A water cannon's rotary joint, used outdoors in spray, needs a body for its bearings and worm gear; 60 a year. From the flange of the pipe that it is bolted to (132 mm across, spigot 111.9 × 27 mm, ten 5.5 mm holes on a 122 mm circle), a 100 mm crossed roller bearing sits at 57 to 70 mm and takes 6.0 kN away from the flange. The 107 mm worm wheel is centred at 43 mm. The worm crosses there, 62.5 mm from the axis, in two 32 mm bearings with 2.2 kN of thrust; its motor and end cap have 52 mm square faces, 120 mm apart, with 5.5 mm holes on a 40 mm square. The spindle that turns in it has a 78 mm shoulder and a flange from 77 mm. Opposite the worm, a switch bracket with two 4.5 mm holes 8 mm apart sits at 67 mm, and leaked water arrives at 13.5 mm. The gears are greased through an M6 nipple.

Wheel, bearing and worm must line up closely, so I mill the body from one block of 6061-T6 and bore it. It is then tapped and powder coated, with bores, threads and mating faces masked.

A 112 mm chamber takes the spigot and clears the wheel. Behind it lies the 100 mm bearing seat, closed by a 6 mm lip. The 6.0 kN shears that lip over π × 100 × 6 mm, only 3.2 MPa. The lip's bore of 78.4 mm leaves 0.2 mm round the spindle for a spray seal.

One straight 32 mm bore through a side boss holds both worm bearings, so they align without a second setting. The boss ends carry four M5 threads each.

A flat on the far side takes the switch bracket, and a 4 mm hole there lets leaked water out before it reaches the gears. A threaded hole in the boss admits grease.

The part in build123d (millimetres):

```python
"""Swivel housing."""

import math
from build123d import *

SIDES = (-1, 1)  # the boss's two ends, along y
LEAD_IN = 0.5
PITCH = {3: 0.5, 4: 0.7, 5: 0.8, 6: 1.0, 8: 1.25, 10: 1.5, 12: 1.75, 20: 2.5}  # ISO metric coarse
CORE = {3: 2.5, 4: 3.3, 5: 4.2, 6: 5.0, 8: 6.8, 10: 8.5, 12: 10.2}  # tap drills
SMALL_TAP = {4: 9, 5: 12}  # depth of blind threads


def sind(angle):
    return math.sin(math.radians(angle))


def cosd(angle):
    return math.cos(math.radians(angle))


def ring_of(radius, count, start=0):
    return [(radius * cosd(start + k * 360 / count), radius * sind(start + k * 360 / count)) for k in range(count)]


def grid_of(xs, ys):
    return [(x, y) for x in xs for y in ys]


SWIVEL_D, SWIVEL_L, SWIVEL_FLAT = 132, 76, 63
FLANGE_BOLTS = ring_of(61, 10, 18)
CHAMBER_D = 112
CHAMBER_L = 57
ROLLER_BEARING = (70, 100, 13)
SHOULDER_D = 78
DUST_GAP = 0.2
WEEP_D, WEEP_Z = 4, 13.5  # drains leaked water on the flange's side of the gears
MODULE = 2
WHEEL_TEETH = 50
WORM_D = 25
WHEEL_PITCH_D = MODULE * WHEEL_TEETH
WORM_X, WORM_Z = (WHEEL_PITCH_D + WORM_D) / 2, 43
WORM_BEARING = (15, 32, 9)
BOSS_HALF, BOSS_W, BOSS_BOLTS = 60, 52, grid_of((-20, 20), (-20, 20))
GREASE_AT = (WORM_X + 8, 30)
BRACKET_SCREWS, BRACKET_SCREW_Z = (-4, 4), 67


def place(origin, z=(0, 0, 1), x=None):
    """A frame at origin with its z and x along the given ways."""
    return Plane(origin, x_dir=x or ((1, 0, 0) if abs(Vector(z).normalized().X) < 0.9 else (0, 1, 0)), z_dir=z).location


def half_section(*corners):
    """The sketch of a turned piece from corners (r, z); a third number chamfers that corner."""
    points = []
    for before, corner, after in zip(corners[-1:] + corners[:-1], corners, corners[1:] + corners[:1]):
        here = Vector(corner[:2])
        cuts = [here + (Vector(other[:2]) - here).normalized() * corner[2] for other in (before, after)] if len(corner) > 2 else [here]
        points += [(p.X, p.Y) for p in cuts]
    with BuildSketch(Plane.XZ) as sketch:
        Polygon(*points, align=None)
    return sketch.sketch


def bores(mouths, d, depth):
    """Holes in the piece that is being built; each runs down the z of its mouth."""
    with Locations(*mouths):
        Cylinder(d / 2, depth, align=(Align.CENTER, Align.CENTER, Align.MAX), mode=Mode.SUBTRACT)


def drill_depth(size, depth):
    return depth + 2.5 * PITCH[size]


def tapped(mouths, size, depth):
    """Blind tapped holes, with the tap drill's run-out and point."""
    r, floor = CORE[size] / 2, -drill_depth(size, depth)
    hole = Solid.revolve(half_section((0, 0), (size / 2, 0), (size / 2, -depth), (r, -depth), (r, floor), (0, floor - 0.6 * r)).face(), 360, Axis.Z)
    with Locations(*mouths):
        add(hole, mode=Mode.SUBTRACT)


def underneath(points, z):
    return [place((x, y, z), (0, 0, -1)) for x, y in points]


BOSS_MOUTHS = [place((WORM_X + a, way * BOSS_HALF, WORM_Z + b), (0, way, 0)) for way in SIDES for a, b in BOSS_BOLTS]
BRACKET_MOUTHS = [place((-SWIVEL_FLAT, y, BRACKET_SCREW_Z), (-1, 0, 0)) for y in BRACKET_SCREWS]
WEEP_MOUTH, GREASE_MOUTH = place((-SWIVEL_FLAT, 0, WEEP_Z), (-1, 0, 0)), place((*GREASE_AT, WORM_Z - BOSS_W / 2), (0, 0, -1))
SWIVEL_LIP_D, LIP_RELIEF = SHOULDER_D + 2 * DUST_GAP, (ROLLER_BEARING[1] - 10, 0.5)
SWIVEL_FLOOR = CHAMBER_L + ROLLER_BEARING[2]


def swivel_outline(boss):
    with BuildSketch() as sketch:
        Circle(SWIVEL_D / 2)
        with Locations((-SWIVEL_FLAT, 0)):
            Rectangle(10, SWIVEL_D, align=(Align.MAX, Align.CENTER), mode=Mode.SUBTRACT)
        if boss:
            Rectangle(WORM_X + BOSS_W / 2, 2 * BOSS_HALF, align=(Align.MIN, Align.CENTER))
            fillet(sketch.vertices().filter_by_position(Axis.X, 10, 40), 12)
    return sketch.sketch


seat, relief, lip = ROLLER_BEARING[1] / 2, LIP_RELIEF[0] / 2, SWIVEL_LIP_D / 2
with BuildPart() as housing:
    extrude(swivel_outline(boss=False), amount=SWIVEL_L)
    extrude(Pos(0, 0, WORM_Z - BOSS_W / 2) * swivel_outline(boss=True), amount=BOSS_W)
    revolve(half_section((0, 0), (CHAMBER_D / 2 + LEAD_IN, 0), (CHAMBER_D / 2, LEAD_IN), (CHAMBER_D / 2, CHAMBER_L), (seat, CHAMBER_L, LEAD_IN),
                         (seat, SWIVEL_FLOOR), (relief, SWIVEL_FLOOR), (relief, SWIVEL_FLOOR + LIP_RELIEF[1]), (lip, SWIVEL_FLOOR + LIP_RELIEF[1]),
                         (lip, SWIVEL_L - 1), (lip + 1, SWIVEL_L), (0, SWIVEL_L)), Axis.Z, mode=Mode.SUBTRACT)
    bores([WEEP_MOUTH], WEEP_D, SWIVEL_FLAT - CHAMBER_D / 2 + 1)
    bores([GREASE_MOUTH], 6, BOSS_W / 2)
    bores([place((WORM_X, BOSS_HALF, WORM_Z), (0, 1, 0))], WORM_BEARING[1], 2 * BOSS_HALF)
    tapped(underneath(FLANGE_BOLTS, 0), 5, SMALL_TAP[5])
    tapped(BOSS_MOUTHS, 5, SMALL_TAP[5])
    tapped(BRACKET_MOUTHS, 4, SMALL_TAP[4])

result = housing.part
```
